- Closes a slit collet on a motor's plain shaft, and carries and drives a plastic propeller hub.
- Datum: the hub's front face, on the shaft's axis; aft is positive.
- Collet: 10.2 mm across at −12 mm, narrowing aft by 1 in 5 to an M8 stem, which carries the nut.
- Hub: its boss is 17 mm across and 15 mm long. The shape of its hole follows this part.
- A washer, 16 mm across, and the M8 nut press from behind. That force must not rest on the plastic.
- Torque 0.29 N m, static thrust 20 N forward, up to 15,200 rpm, so it must run true.
- The collet's spanner flats end at −12 mm and must stay free.
- 8,000 a year.

At 15,200 rpm this part has to be concentric, and a tightened nut would make plastic creep. I turn it from 6061 aluminium.

The front is a ring 16 mm across and 8 mm long, bored to the collet's 1 in 5 taper. It ends at −8 mm, which leaves the spanner flats free. Outside and taper are cut in one chucking, so they share an axis.

Behind the shoulder a 12 mm spigot fills the hub's 15 mm boss from end to end. The washer lands on the spigot, so that the nut's pull goes through metal into the taper. The 16 mm washer overlaps the plastic, so with a spigot of only 15 mm a boss moulded 0.1 mm too long would take the nut's force first. The spigot is therefore 15.8 mm long and stands 0.8 mm proud of the boss, and a rubber O-ring, 12 mm inside and 1 mm thick, goes round its end under the washer. A bare gap would leave the hub loose, free to tilt and run out of true. The ring is squeezed by 0.2 mm, or by 0.1 to 0.3 mm if the boss is 0.1 mm short or long, and holds the hub against the shoulder, while the nut's force stays in the metal. The hub's front face rests on the shoulder, which takes the thrust.

Two milled flats, 10.5 mm apart, drive the hub. Each is 5.8 mm wide, so the torque acts at about 3.9 mm between the pressed halves: 290 / 3.9 = 75 N, spread over 15 mm of length. The bore clears the M8 stem by 0.1 mm a side.

The part in build123d (millimetres):

```python
"""Collet cone."""

from build123d import *

def block(x, y, z):
    """A box between three pairs of limits."""
    x, y, z = sorted(x), sorted(y), sorted(z)
    return Solid.make_box(x[1] - x[0], y[1] - y[0], z[1] - z[0], Plane((x[0], y[0], z[0])))


HUB_BOSS = 15
STEM_D = 8
TAPER_START = -12
COLLET_D = 10.2
CONE_L = 8
CONE_D = 16
SPIGOT_D, SPIGOT_FLATS = 12, 10.5  # the cone's spigot drives the hub by two flats, and takes the nut's load off the plastic
SPIGOT_L = HUB_BOSS + 0.8  # proud of the boss, with an O-ring 12 x 1 round its end under the washer


def collet_radius(z):
    return COLLET_D / 2 - (z - TAPER_START) / 10  # taper 1 in 5


bore = STEM_D / 2 + 0.1
with BuildPart() as cone:
    with BuildSketch(Plane.XZ):
        Polygon((collet_radius(-CONE_L), -CONE_L), (CONE_D / 2 - 1.5, -CONE_L), (CONE_D / 2, 1.5 - CONE_L), (CONE_D / 2, 0), (SPIGOT_D / 2, 0),
                (SPIGOT_D / 2, SPIGOT_L - 0.4), (SPIGOT_D / 2 - 0.4, SPIGOT_L), (bore, SPIGOT_L), (bore, TAPER_START + (COLLET_D / 2 - bore) * 10), align=None)
    revolve(axis=Axis.Z)
    add([block((-8, 8), (side * SPIGOT_FLATS / 2, side * 8), (0, SPIGOT_L)) for side in (1, -1)], mode=Mode.SUBTRACT)

result = cone.part
```
